Last gear of a conveyor drive: it turns the hollow output shaft at 9.3 rpm with 76.8 N m, in both directions, in grease.

Measure from the shaft's shoulder, 46 mm across. The seat beyond it is 42.03 mm in diameter. A key 12 wide and 22 long, with round ends, is centred 13.5 mm from the shoulder and stands 3 mm proud. A bearing's inner ring, 49 mm across, begins at 26 mm and must be held off the shoulder by your part.

The driving pinion has 14 teeth of module 1.25, 20°, profile shift +0.35, and lies from −1 to 25 mm. Centres are 52.5 mm apart and the ratio is 5:1. Another gear turns 1 mm behind the shoulder plane, and apart from the pinion keep within a radius of 46 mm. Mass matters. 6,000 a year.

Ratio and centres settle the teeth: 70 of module 1.25, since (14 + 70) × 1.25 / 2 = 52.5. A shift of −0.35 balances the pinion's, and the tips come to 89.1 mm, inside the 46 mm radius.

The tooth force is 76.8 / 0.04375 = 1,755 N. I make the face 24 mm wide, so the pinion overlaps it by 1 mm at each end. The steel is 16MnCr5, hobbed and case hardened, with the bore ground to 42.00 for a 0.03 mm press.

A solid disc would carry metal that does no work. The blank is forged with a hollow on each side of a 9 mm web, which saves about 0.2 kg; 7° of draft lets it leave the die. The rim keeps 3.75 mm under the tooth roots, three modules, and the hub 3.5 mm at the corners of the keyway.

A narrow collar, 48 mm across and slit by the keyway, carries the hub 2 mm past the teeth to the bearing ring.

The part in CadQuery (millimetres):

```python
"""Output gear. The shaft's shoulder lies at z = -2, and z runs from it toward the bearing ring at z = 24."""

from math import acos, cos, degrees, radians, sin, tan
import cadquery as cq

FORGE_DRAFT = 7
BREAK = 0.5
EDGE = 0.3
BIG_KEY = (12, 8, 22, 5, 3.3)
OUTPUT_GEAR = (1.25, 70, -0.35, -2, 22)
PRESSURE_ANGLE, BACKLASH = 20, 0.06
OUTPUT_SEAT = 42
COLLAR = 46
OUTPUT_HUB, OUTPUT_RIM, OUTPUT_WEB = 57, 76, 9
OUT_HIGH = 24
FACE = 49


def slope(angle):
    return tan(radians(angle))


def polar(r, angle):
    return r * cos(radians(angle)), r * sin(radians(angle))


def stepped(start, steps):
    """Outline of a shaft from (diameter, end) steps: outer corners are broken, and slight steps are ramps."""
    points, sizes = [], [0, *(d for d, _ in steps), 0]
    for before, (d, end), after in zip(sizes, steps, sizes[2:]):
        points += [(d / 2 - EDGE, start), (d / 2, start + EDGE)] if d > before + 2 * EDGE else [(d / 2, start + BREAK * (d > before))]
        points += [(d / 2, end - EDGE), (d / 2 - EDGE, end)] if d > after + 2 * EDGE else [(d / 2, end - BREAK * (d > after))]
        start = end
    return points


def blank(outline, bore):
    z0, z1, r = outline[0][1], outline[-1][1], bore / 2
    profile = outline + [(r + BREAK, z1), (r, z1 - BREAK), (r, z0 + BREAK), (r + BREAK, z0)]
    return cq.Workplane("XZ").polyline(profile).close().revolve(360, (0, 0, 0), (0, 1, 0))


def tip_d(gear):
    return gear[0] * (gear[1] + 2 + 2 * gear[2])


def tooth_gaps(gear):
    """The involute gaps of a spur gear, with a tooth on +x."""
    module, teeth, shift, z0, z1 = gear
    base, tip = module * teeth / 2 * cos(radians(PRESSURE_ANGLE)), tip_d(gear) / 2
    root = tip - 2.25 * module

    def half_gap(r):
        roll = acos(min(base / r, 1))
        thick = (2 * shift * slope(PRESSURE_ANGLE) - BACKLASH / module) / teeth + slope(PRESSURE_ANGLE) - radians(PRESSURE_ANGLE)
        return 90 / teeth - degrees(thick - tan(roll) + roll)

    flank = [polar(r, half_gap(r)) for r in (root + module * h for h in (0.3, 0.7, 1.2, 1.8, 2.4))]
    foot = polar(root, half_gap(root + 0.3 * module) - degrees(0.2 * module / root))
    other_flank = [(x, -y) for x, y in reversed(flank)]
    gap = (
        cq.Workplane("XY", origin=(0, 0, z0))
        .moveTo(*foot)
        .lineTo(*flank[0])
        .spline(flank[1:], includeCurrent=True)
        .lineTo(tip + module, 0)
        .lineTo(*other_flank[0])
        .spline(other_flank[1:], includeCurrent=True)
        .lineTo(foot[0], -foot[1])
        .close()
        .extrude(z1 - z0)
        .val()
    )
    return cq.Workplane("XY").polarArray(0, 180 / teeth, 360, teeth).eachpoint(lambda loc: gap.moved(loc))


def keyway(width, to):
    return cq.Workplane("XY").box(to, width, 2 * FACE, centered=(False, True, True))


OUTPUT_BLANK = stepped(OUTPUT_GEAR[3], [(tip_d(OUTPUT_GEAR), OUTPUT_GEAR[4]), (COLLAR + 2, OUT_HIGH)])


def keyed_gear(outline, bore, key, gaps):
    return blank(outline, bore).cut(keyway(key[0], bore / 2 + key[4])).cut(gaps)


def web_recesses():
    """The forged hollows between the output gear's hub and rim, about its middle plane."""
    face = (OUTPUT_GEAR[4] - OUTPUT_GEAR[3]) / 2
    points = [(d / 2 + side * (z - face) * slope(FORGE_DRAFT), z) for d, side, z in (
        (OUTPUT_HUB, -1, OUTPUT_WEB / 2), (OUTPUT_RIM, 1, OUTPUT_WEB / 2), (OUTPUT_RIM, 1, face + 5), (OUTPUT_HUB, -1, face + 5))]
    section = cq.Sketch().polygon(points + points[:1]).vertices("<Y").fillet(3.5)
    return (
        cq.Workplane("XZ")
        .placeSketch(section)
        .revolve(360, (0, 0, 0), (0, 1, 0))
        .mirror("XY", union=True)
    )


gear = keyed_gear(OUTPUT_BLANK, OUTPUT_SEAT, BIG_KEY, tooth_gaps(OUTPUT_GEAR))

result = gear.cut(web_recesses().translate((0, 0, sum(OUTPUT_GEAR[3:]) / 2)))
```
